- Door in a machine's side cover, opened by hand to clear jammed film from a die with a knife. Shut, it is a guard.
- Datum: the vertical hinge pins' axis at mid-height, 6 mm outside the cover's outer face. The door lies flush in the 2 mm cover.
- Opening: from 1 mm behind the axis to a thick plate 310 mm ahead of it, 284 mm high. The door swings out 120°.
- Two hinges at ±90 mm; their M4 screws are 13 mm ahead of the axis, ±20 mm from each hinge's middle.
- Bridge handle outside: two M6 screws, 94 mm apart vertically.
- Magnetic catch, 40 N: its poles touch the door's inner face about 303 mm ahead, 55 mm down.
- A steel lug for the safety switch's magnet is joined for good to the inner face, 298 to 306 mm ahead, 115 mm down.
- Dry hall; 40 a year.

A flat 2 mm sheet of DC01 does several jobs here. It lies flush in the cover, the magnetic catch grips it without a striker plate, and the switch's lug can be welded to it. At 307 × 280 mm it weighs 1.3 kg. It is laser-cut, with R2 corners.

The gaps are 2 mm all round, too narrow for a finger. The free edge is the critical one, because it swings past a thick plate. Its inner corner is 308 mm ahead of the pins and 8 mm inside them, so it turns on a radius of 308.1 mm and passes the plate at 310 mm.

Fewer than three turns of M4 fit in 2 mm, so the four hinge holes are 6 mm wide, for rivet nuts. The handle's screws come from inside through 6.6 mm holes, 215 mm ahead of the pins. There the catch lets go at 40 × 303 / 215 = 56 N, an easy pull for one hand.

CAD program (build123d, mm):

```python
"""Jam door. Its origin is on the outer face, under the hinges' pins."""

from build123d import *

def grid(us, vs):
    return [(u, v) for u in us for v in vs]


def both(size):
    return -size, size


def about(centres, points):
    return [(cu + u, cv + v) for cu, cv in centres for u, v in points]


SHEET = 2  # every cover; inside bend radius 1 t
SEAM = 2  # gap round doors and panels
CLEAR = {3: 3.4, 4: 4.5, 5: 5.5, 6: 6.6, 8: 9, 10: 11, 12: 13.5, 16: 17.5}
RIVET_NUT = {4: (6, 10), 5: (7, 12), 6: (9, 15), 8: (11, 17)}  # hole and length
HINGE_HOLE = 13
HANDLE_PITCH = 94
FRONT_T = 30
LID_HINGE_L = 60
JAM_X = -340
JAM_H = 280
JAM_HINGES = both(90)
JAM_HANDLE = 215
ORIGIN = [(0, 0)]
CUT = Mode.SUBTRACT


def block(xs, ys, zs, mode=Mode.ADD):
    with Locations((min(xs), min(ys), min(zs))):
        Box(*(abs(b - a) for a, b in (xs, ys, zs)), align=Align.MIN, mode=mode)


def disc(d, z0, z1, at=ORIGIN, on=Plane.XY, mode=Mode.ADD):
    with Locations(*[on.location * Pos(u, v, (z0 + z1) / 2) for u, v in at]):
        Cylinder(d / 2, abs(z1 - z0), mode=mode)


def bore(d, z0, z1, at=ORIGIN, on=Plane.XY):
    disc(d, z0, z1, at, on, CUT)


def hinge_holes(length):
    return grid([HINGE_HOLE], both(length / 2 - 10))


def jam_hinge_holes():
    return about(grid([0], JAM_HINGES), hinge_holes(LID_HINGE_L))


with BuildPart() as door:
    block((SEAM / 2, -FRONT_T - SEAM - JAM_X), both(JAM_H / 2), (-SHEET, 0))
    fillet(door.edges().filter_by(Axis.Z), SHEET)
    bore(RIVET_NUT[4][0], -SHEET, 0, jam_hinge_holes())
    bore(CLEAR[6], -SHEET, 0, grid([JAM_HANDLE], both(HANDLE_PITCH / 2)))

result = door.part
```
